- A cover for the body-side half of a robot's right forearm, removed to reach the wiring.
- Datum: the forearm's axis at elbow height; x toward the body, y to the rear, z up.
- Elbow axis: at y −16, z 0, folding forward by 115 degrees. The upper arm's shell ends in front at y −40, z 40. Its bracket and servo turn inside the forearm's upper end, between x −19.5 and 19.5, with their front corners up to 40.1 mm from the elbow axis.
- Frame: a flat rail with its outer face at x 31, screw heads to 33.3, and M4 threads at y 0, z −110 and y 2, z −235.
- Wrist drive: y −20 to 40, between z −293 and −240. The hand turns below z −298.
- The seam with the outer shell runs from x −25 at z 0, through −23 at z −90 and −18 at z −200, to −15 at the wrist, and that shell stops 0.3 mm short of it. Its outside there spans y −42 to 51 at z −75, and −33 to 45 at the wrist.
- Handling loads only; 20 a year.

Folding decides the upper end. I stop the shell 40 mm below the elbow in front, as far off as the upper arm's edge is above it. Seen from the elbow axis, the two edges are then about 120 degrees apart, so 115 leaves a little room. Behind, it runs up to z −30.

The top is cut square at z −40 everywhere forward of y −28, and slopes up to z −30 only behind that. A slope that began at the front wall's outside would reach z −35.4 on its inside. That would clear the corner of the upper arm's bracket by only 0.2 mm, which print and screw play can use up, so the elbow might rub. It would also leave a thread of resin, about 0.3 by 0.6 mm, across the notch in the front edge. With the square top the bracket has over 4 mm, and the notch is open.

The other end stops at −296, 2 mm above the hand. From there the faceted section grows from 74 mm wide to over 90 near the elbow, with 2.5 mm walls that clear rail and wrist drive. The shell wraps round the front to meet the outer one, and also stops 0.3 mm short of the seam's line, which leaves a gap of 0.6 mm.

Two M4 screws hold it. Their 13 mm bosses stand on the rail, with 4 mm under each head, and the wells open at the side, so the shell comes off without touching the frame.

Grooves 1.1 mm deep and small holes decorate the front. It is printed in resin, sanded and painted blue.

CAD program (build123d, mm):

```python
"""Right inner forearm shell."""

import math
from functools import cache
from build123d import *

ELBOW_AHEAD = 16  # the elbow's axis lies before the arm's, so that the shells fold 115 degrees
WRIST_DROP = 298  # elbow to the face of the wrist hub
CLEAR = {3: 3.4, 4: 4.5, 5: 5.5, 6: 6.6, 8: 9}
HEAD_ROOM = {3: 6.5, 4: 8.5, 5: 10.5, 6: 11}
WALL = 2.5
SEAM = 0.3  # half the gap between two shells
GROOVE_W, GROOVE_DEEP = 4, 1.1
DOT_D = 4
BOSS_D = 13
BOSS_FLOOR = {3: 5, 4: 4, 5: 5}  # under a screw's head, by its size
FAR = 400
FOREARM = [(-300, -37, 37, -33, 45, 15, 13, 13, 13), (-226, -39, 39, -36, 46, 15, 15, 14, 14), (-145, -43, 42, -40, 49, 15, 17, 16, 16),
           (-75, -47, 46, -42, 51, 17, 18, 18, 18), (-39, -45, 46, -38, 50, 17, 16, 18, 18), (-8, -44, 46, -36, 48, 17, 15, 18, 18)]
FACET_R = 6
ELBOW_GAP = 40  # each shell ends this far from the elbow's axis in front
FOREARM_SEAM = [(15, -310), (18, -200), (23, -90), (25, 0)]
FOREARM_NECK = [(-34, -36), (-24, -46), (0, -46), (8, -36)]
FOREARM_LINES, FOREARM_DOTS = [[(-35, -52), (-31, -94)], [(13, -62), (10, -94)]], [(10, -48), (18, -55), (11, -230)]
FOREARM_SCREWS = [(0, -110), (2, -235)]
MID = {"length": 76.5, "width": 64, "thick": 33, "nose": 28, "holes": [(x, y) for x in (22, -22) for y in (26, -26)]}
HORN_FACE = 10.5
CHEEK_T = 4


def stations(rows, offset, count):
    """Rows at even steps on curves that never overshoot the given ones, moved outward by offset."""
    steps = [math.hypot(b[0] - a[0], max(abs(v - u) for u, v in zip(a[1:5], b[1:5]))) for a, b in zip(rows, rows[1:])]
    rates = [[(v - u) / h for u, v in zip(a, b)] for a, b, h in zip(rows, rows[1:], steps)]
    slopes = [rates[0], *([2 * p * q / (p + q) if p * q > 0 else 0 for p, q in zip(a, b)] for a, b in zip(rates, rates[1:])), rates[-1]]
    even = []
    for i in range(count):
        s, k = i * sum(steps) / (count - 1), 0
        while k < len(steps) - 1 and s > steps[k]:
            s, k = s - steps[k], k + 1
        t, h = s / steps[k], steps[k]
        even.append([(1 + 2 * t) * (1 - t) ** 2 * a + t * (1 - t) ** 2 * h * p + t * t * (3 - 2 * t) * b + t * t * (t - 1) * h * q
                     for a, b, p, q in zip(rows[k], rows[k + 1], slopes[k], slopes[k + 1])])
    moved, ways = [], (-1, 1, -1, 1)
    for k, row in enumerate(even):
        a, b = even[max(k - 1, 0)], even[min(k + 1, count - 1)]
        flare = [way * (b[i] - a[i]) / (b[0] - a[0]) for i, way in enumerate(ways, 1)]
        mean = sum(flare) / 4
        rise = -offset * mean / math.hypot(1, mean)
        moved.append([row[0] + rise, *(v + way * (offset * math.hypot(1, f) + f * rise) for v, way, f in zip(row[1:5], ways, flare)), *row[5:]])
    return moved


def faceted_body(rows, offset=0, count=20):
    wires = []
    for z, x0, x1, y0, y1, *chamfers in stations(rows, offset, count):
        fw, fd, bw, bd = (c + 0.6 * offset for c in chamfers)
        corners = [(x0 + fw, y0), (x1 - fw, y0), (x1, y0 + fd), (x1, y1 - bd), (x1 - bw, y1), (x0 + bw, y1), (x0, y1 - bd), (x0, y0 + fd)]
        wires.append(rounded_outline(corners, FACET_R + offset, z))
    return Solid.make_loft(wires)


def rounded_outline(corners, radius, z=0):
    """A closed outline with a radius, or one of a list, at every corner."""
    points, arcs = [Vector(x, y, z) for x, y in corners], []
    radii = radius if isinstance(radius, list) else [radius] * len(points)
    for a, b, c, r in zip(points[-1:] + points[:-1], points, points[1:] + points[:1], radii):
        u, v = (a - b).normalized(), (c - b).normalized()
        half = math.radians(u.get_angle(v)) / 2
        arcs.append((b + u * (r / math.tan(half)), b + (u + v).normalized() * (r / math.sin(half) - r), b + v * (r / math.tan(half))) if r else (b, b, b))
    edges = []
    for arc, following, r in zip(arcs, arcs[1:] + arcs[:1], radii):
        if r:
            edges.append(Edge.make_three_point_arc(*arc))
        edges.append(Edge.make_line(arc[2], following[0]))
    return Wire(edges)


def outline(corners, radius=0):
    face = Face(rounded_outline(corners, radius))
    return face if face.normal_at().Z > 0 else -face


def stroke(points, width):
    """The outline of a line of that width through the points."""
    line, left, right = [Vector(*p) for p in points], [], []
    for k, p in enumerate(line):
        ways = [(b - a).normalized() for a, b in zip(line[max(k - 1, 0):k + 1], line[max(k - 1, 0) + 1:k + 2])]
        mean = (ways[0] + ways[-1]).normalized()
        side = Vector(-mean.Y, mean.X) * (width / 2 / mean.dot(ways[0]))
        left.append(((p + side).X, (p + side).Y))
        right.append(((p - side).X, (p - side).Y))
    return outline(left + right[::-1])


def along_y(face, y0=-FAR, y1=FAR):
    """A prism whose outline is given as x, z."""
    return Solid.extrude(Plane.XZ.offset(-y0) * face, (0, y1 - y0, 0))


def along_x(face, x0=-FAR, x1=FAR):
    """A prism whose outline is given as y, z."""
    return Solid.extrude(Plane.YZ.offset(x0) * face, (x1 - x0, 0, 0))


def slab(x0=-FAR, x1=FAR, y0=-FAR, y1=FAR, z0=-FAR, z1=3 * FAR):
    return Solid.make_box(x1 - x0, y1 - y0, z1 - z0, Plane((x0, y0, z0)))


def peg(at, way, d, length):
    return Solid.make_cylinder(d / 2, length, Plane(at, z_dir=way))


def front_dots(points):
    holes(face_y(-FAR / 4, -1), points, DOT_D, FAR / 4 - 15)


def holes(plane, points, d, depth=FAR):
    """Plain holes into the part being built, from the plane against its normal."""
    add([peg(plane.from_local_coords(p), -plane.z_dir, d, depth) for p in points], mode=Mode.SUBTRACT)


def screw_bosses(seats, way, within, size):
    """Bosses from their seats along way to the shell, each with a well for its screw."""
    add([peg(seat, way, BOSS_D, 200) & within for seat in seats])
    add([peg(seat, way, CLEAR[size], 200) for seat in seats], mode=Mode.SUBTRACT)
    add([peg(Vector(seat) + Vector(way) * BOSS_FLOOR[size], way, HEAD_ROOM[size], 200) for seat in seats], mode=Mode.SUBTRACT)


def face_y(y, way):
    """A face across y that looks along way; its coordinates are x, z when way is -1."""
    return Plane((0, y, 0), x_dir=(-way, 0, 0), z_dir=(0, way, 0))


RAIL_FACE = MID["thick"] / 2 + HORN_FACE + CHEEK_T


def beside(seam, way):
    """All that lies on one side of a seam."""
    return along_y(outline([(x + way * SEAM, z) for x, z in seam] + [(way * 100, seam[-1][1]), (way * 100, seam[0][1])]))


def elbow_mitre(way, rear):
    """What a shell keeps above (way 1) or below the elbow, so that the arm folds; behind the axis it ends at rear."""
    lean = (ELBOW_GAP - rear) * 0.6  # the slope starts behind the front wall, whose square top clears the upper arm's bracket
    return along_x(outline([(-80, way * ELBOW_GAP), (-ELBOW_AHEAD - 12, way * ELBOW_GAP), (-ELBOW_AHEAD - 12 + lean, way * rear), (80, way * rear), (80, way * 320), (-80, way * 320)]))


@cache
def forearm(offset):
    return faceted_body(FOREARM, offset)


def forearm_half(way, rear):
    with BuildPart() as shell:
        add(forearm(0) & slab(z0=2 - WRIST_DROP))
        add(forearm(-WALL), mode=Mode.SUBTRACT)
        add(beside(FOREARM_SEAM, way), mode=Mode.INTERSECT)
        add(elbow_mitre(-1, rear), mode=Mode.INTERSECT)
        screw_bosses([(way * RAIL_FACE, y, z) for y, z in FOREARM_SCREWS], (way, 0, 0), forearm(-WALL / 2), 4)
    return shell.part


@cache
def make_left_inner_forearm_shell():
    with BuildPart() as shell:
        add(forearm_half(-1, 30))
        add(along_y(outline(FOREARM_NECK), y1=-20), mode=Mode.SUBTRACT)
        add([along_y(stroke(line, GROOVE_W), y1=-20) - forearm(-GROOVE_DEEP) for line in FOREARM_LINES], mode=Mode.SUBTRACT)
        front_dots(FOREARM_DOTS)
    return shell.part


part = make_left_inner_forearm_shell()

with BuildPart() as twin:
    add(part)
    mirror(about=Plane.YZ, mode=Mode.REPLACE)

result = twin.part
```
